Three of these gears sit in each robot joint, so we need 3,000 a year. Each runs between a central pinion and a fixed ring and drives the carrier through its pin.

With the carrier's axis as datum, the pins stand at radius 11 mm, 120° apart. Each is 4 mm in diameter and carries a K4x7x7 needle cage, 7 mm long, whose rollers run directly in your bore. The pinion has 9 teeth with a profile shift of 0.54; the ring has 78 teeth without shift. Both are module 0.5 with a 20° pressure angle, thinned by 0.026 mm per tooth. Flat steel faces 7.1 mm apart guide the gear endways.

At peak torque the pin carries 545 N, half from each mesh. The gear turns on its pin at about 710 rpm, in grease. Play in each mesh should be near 0.05 mm.

The ring fixes the tooth count: 78 − 2 × 11 / 0.5 = 34. That gives a tip diameter of 18 mm. Neighbouring pins are 11 × √3 = 19.05 mm apart, so the planets pass each other with 1 mm to spare.

The bore is the outer raceway of the needles, so it must be as hard as the teeth. Case-hardened 16MnCr5 serves for both. The blank is turned and hobbed, then hardened; afterwards the bore is honed to 7.01 mm and the faces are ground.

The bore runs straight through with only a 0.2 mm chamfer at each end, which gives the needles their full track. Between bore and tooth roots there are 4.4 mm of steel, a stiff rim for 270 N per mesh.

At 7 mm wide, the gear has 0.1 mm of end play. Each tooth is 0.026 mm thin, and with the mating gear's equal share that makes the play asked for. The tips are bevelled at both ends.

The part in FreeCAD (millimetres):

```python
"""Planet gear, drawn about its own axis, which stands 11 mm from the carrier's. One face is at z = 0, the other at z = -7."""

import math
import FreeCAD as App
import Part
from FreeCAD import Vector

FINE_EDGE = 0.2
MODULE, PRESSURE_ANGLE = 0.5, 20  # a stock hob
PLANET_TEETH = 34
THINNING = 0.026
PIN_D = 4
NEEDLE_D, NEEDLE_PLAY = 1.5, 0.01  # K4x7x7 runs on an h5 pin in a G6 bore
PLANET_TIP_D, PLANET_BORE_D, PLANET_WIDTH = MODULE * (PLANET_TEETH + 2), PIN_D + 2 * NEEDLE_D + NEEDLE_PLAY, 7


def polar(radius, angle):
    return Vector(radius * math.cos(math.radians(angle)), radius * math.sin(math.radians(angle)), 0)


def half_section(*corners):
    points = [Vector(d / 2, 0, z) for d, z in corners]
    return Part.Face(Part.makePolygon(points + points[:1]))


def turned_edge(tip_d, z, toward):
    """The section that is turned off the tips of teeth or lobes which end at z and run that way from there."""
    return half_section((tip_d - 2 * FINE_EDGE, z), (tip_d + 2 * FINE_EDGE, z), (tip_d + 2 * FINE_EDGE, z + toward * 2 * FINE_EDGE))


def flank(teeth, shift, thinning, root_d, tip_d, count=3):
    """(radius, half angle of the tooth) along an involute flank, from root to tip."""
    alpha = math.radians(PRESSURE_ANGLE)
    base = MODULE * teeth / 2 * math.cos(alpha)
    half = (math.pi / 2 + 2 * shift * math.tan(alpha) - thinning / MODULE) / teeth + math.tan(alpha) - alpha
    first, last = (math.sqrt(max((d / 2 / base) ** 2 - 1, 0)) for d in (root_d, tip_d))
    rolls = [first + (last - first) * k / (count - 1) for k in range(count)]
    return [(base * math.hypot(1, t), math.degrees(half - t + math.atan(t))) for t in rolls]


def root_diameter(teeth, shift=0):
    return MODULE * (teeth - 2.5 + 2 * shift)


def gear_sketch(teeth, shift, thinning, root_d, tip_d):
    """An involute outline with a tooth on +x."""
    side = flank(teeth, shift, thinning, root_d, tip_d)
    foot, step = side[0][1], 360 / teeth
    edges = []
    for middle in (k * step for k in range(teeth)):
        for way in (-1, 1):
            points = [polar(r, middle + way * a) for r, a in side]
            edges.append(Part.Arc(*points).toShape())
            if side[0][0] > root_d / 2 + 1e-3:
                edges.append(Part.LineSegment(polar(root_d / 2, middle + way * foot), points[0]).toShape())
        edges.append(Part.Arc(*(polar(tip_d / 2, middle + way * side[-1][1]) for way in (-1, 0, 1))).toShape())
        edges.append(Part.Arc(*(polar(root_d / 2, middle + a) for a in (foot, step / 2, step - foot))).toShape())
    return Part.Face(Part.Wire(Part.sortEdges(edges)[0]))


PLANET_FORM = (PLANET_TEETH, 0, THINNING, root_diameter(PLANET_TEETH), PLANET_TIP_D)

planet = gear_sketch(*PLANET_FORM).extrude(Vector(0, 0, -PLANET_WIDTH))
for z, toward in ((0, -1), (-PLANET_WIDTH, 1)):
    ring = turned_edge(PLANET_TIP_D, z, toward).revolve(Vector(0, 0, 0), Vector(0, 0, 1), 360)
    # the ring's seam goes in a tooth gap, so that it splits no tip
    planet = planet.cut(ring.rotated(Vector(0, 0, 0), Vector(0, 0, 1), 180 / PLANET_TEETH))
planet = planet.cut(Part.makeCylinder(PLANET_BORE_D / 2, PLANET_WIDTH, Vector(0, 0, -PLANET_WIDTH)))
bore_edges = [e for e in planet.Edges
              if isinstance(e.Curve, Part.Circle) and abs(e.Length - math.pi * PLANET_BORE_D) < 1e-3]
planet = planet.makeChamfer(FINE_EDGE, bore_edges)

result = planet
Part.show(result)
```
